Needed: a closure for the end of a motor's bearing hub, 200,000 a year. It keeps spray mist, fertiliser and wash water off a bearing and can be removed for service.

Heights are from the bearing's outer face.

- The hub's bore is 28 mm across from 0 to 1.5 mm, then 27 mm up to the hub's end at 3 mm, with a 0.3 mm chamfer.
- The bearing's outer ring is 26 mm across and stands still. Everything inside 14.4 mm diameter turns at up to 4,000 rpm.
- On the turning part sit a washer, 13.5 mm across and 1.5 mm high, and a screw head, 9.5 mm across, up to 4.25 mm.
- No tools at assembly; the hub stands still.

The bore already has a wide groove behind a narrower mouth, so a soft cap can snap in and seal by its own squeeze. EPDM stands water and fertiliser, and a press mould forms it in one piece.

The sealing band is 27.4 mm across, 0.4 mm over the bore. A bead of 28.4 mm springs into the groove and holds the cap; below it the edge tapers, to start into the chamfered mouth. The cap's foot stands on the bearing's outer ring, which does not turn.

The screw head rises above the hub's end, so the middle is raised as a dome 18 mm across. Its roof is 1.2 mm thick with its underside at 5 mm, 0.75 mm clear of the head. Inside, the dome is 15.6 mm across, which clears the washer by about 1 mm all round. The flange lies 0.2 mm below the hub's end.

The model, in CadQuery:

```python
"""Hub cap. The bearing's outer face is at z = 9.5, and +z points out of the hub."""

import cadquery as cq

CAP_SEAT_D = 27
CAP_GROOVE_D = 28
CAP_GROOVE_W = 1.5
TOP_BEARING = (9, 26, 8)
TOP_BEARING_Z = 1.5
CAP_SEAT_Z = TOP_BEARING_Z + TOP_BEARING[2]
CAP_FACE, CAP_TOP, CAP_DOME_D, CAP_WALL = 12.3, 15.7, 18, 1.2
CAP_SQUEEZE = 0.4  # on the diameter, in seat and groove

r, dome, w = (CAP_SEAT_D + CAP_SQUEEZE) / 2, CAP_DOME_D / 2, CAP_WALL
bead = (CAP_GROOVE_D + CAP_SQUEEZE) / 2  # snaps into the hub's groove
half = [
    (0, CAP_TOP - w), (dome - w - 0.1, CAP_TOP - w), (dome - w, CAP_FACE - w), (r - w - 0.1, CAP_FACE - w), (r - w, CAP_SEAT_Z), (r - 0.4, CAP_SEAT_Z),
    (bead, CAP_SEAT_Z + 0.9), (bead, CAP_SEAT_Z + 1.2), (r, CAP_SEAT_Z + CAP_GROOVE_W), (r, CAP_FACE), (dome, CAP_FACE), (dome - 0.1, CAP_TOP), (0, CAP_TOP),
]
cap = (
    cq.Workplane("XZ")
    .polyline(half)
    .close()
    .revolve(360, (0, 0, 0), (0, 1, 0))
    .edges("%CIRCLE")
    .filter(lambda e: dome - 0.2 < e.radius() < dome + 0.1)
    .fillet(0.6)
)

result = cap
```
